A frame on top of a flail head holds back stones that fly up. Your part fills it.

The frame is a hoop of 25 mm tube. Between its legs it is 1019.8 mm wide, and its upper corners have an inner radius of 37.5 mm. A flat bar, 14 mm high and 6 mm thick, joins the legs in the tube's middle plane; from the bar's lower edge to the hoop's underside is 172.5 mm, and down to the head's top 80 mm. The panel may lie on the bar's front face.

Stop any stone over 15 mm. The operator should still see the grass through it, and cuttings shouldn't build up. Stones arrive at up to 40 m/s, and branches push against it. We make 300 a year and can't pay for a special press tool.

A 9 mm square hole has a diagonal of 12.7 mm, so nothing over 15 mm wide gets through the panel. At a pitch of 12.5 mm the punched field is 52 per cent open and 3.5 mm of steel remains between holes. That makes 78 by 17, or 1326 holes, too many to punch singly. A cluster tool on the turret press makes several squares at a stroke, and the same press parts the panel.

It is DC01 sheet, 1.52 mm thick. One flat sheet has no loose wires, and it welds to the tube along its top and sides, and to the bar from behind. The panel measures 1020.5 by 244.9 mm, so that it just meets the tube at the top and sides, and its upper corners are rounded to 38 mm to follow the hoop.

A plain border is left, 24.5 mm at the sides, 13 mm at the top and 10 mm at the bottom. Twelve rows of holes stand above the bar and five below it, and the plain band of 16 mm between them lies on the bar. The panel is powder coated with the frame.

A panel that ended at the bar would leave 80 mm open across the whole width, down to the head's top, and stones well over 15 mm would pass there. So this one reaches 72 mm below the bar, which leaves a slot of 8 mm, narrower than a hole. Any lower, its ends would rub on the head's side plates, which stand 7 mm above the top.

CAD program (build123d, mm):

```python
"""Guard mesh."""

from build123d import *

THIN = 1.52
PLATE = 4.76
HEAD_W = 1040
GUARD_H = 246
GUARD_TUBE = 25
GUARD_W = HEAD_W + PLATE
RAIL = (6, 14)
RAIL_H = 68
MESH_HOLE, MESH_PITCH, MESH_COUNT, MESH_CORNER = 9, 12.5, (78, 12), 38
MESH_SIZE = (GUARD_W - GUARD_TUBE + 0.7, GUARD_H - RAIL_H - GUARD_TUBE / 2 + RAIL[1] / 2 + 0.35)  # down to the bar's lower edge
MESH_SKIRT, SKIRT_ROWS = 72, 5  # from there on down, to 8 above the head's top


def outline(corners):
    """A face through corners; a third number rounds that corner."""
    with BuildSketch() as sketch:
        Polygon(*[corner[:2] for corner in corners], align=None)
        for u, v, radius in (corner for corner in corners if len(corner) == 3):
            fillet(sketch.vertices().sort_by_distance((u, v, 0))[0], radius)
    return sketch.sketch


half, top = MESH_SIZE[0] / 2, MESH_SIZE[1] / 2
low = -top - MESH_SKIRT
panel = outline([(-half, low), (half, low), (half, top, MESH_CORNER), (-half, top, MESH_CORNER)])
opening = Rectangle(MESH_HOLE, MESH_HOLE).wire()
openings = [place * opening for place in GridLocations(MESH_PITCH, MESH_PITCH, *MESH_COUNT)]
skirt = Pos(0, -MESH_PITCH * ((MESH_COUNT[1] + SKIRT_ROWS) / 2 + 1), 0)  # one row is left out over the bar
openings += [skirt * place * opening for place in GridLocations(MESH_PITCH, MESH_PITCH, MESH_COUNT[0], SKIRT_ROWS)]
with BuildPart() as mesh:
    extrude(Face(panel.wire(), openings), amount=THIN, dir=(0, 0, 1), clean=False)

result = mesh.part
```
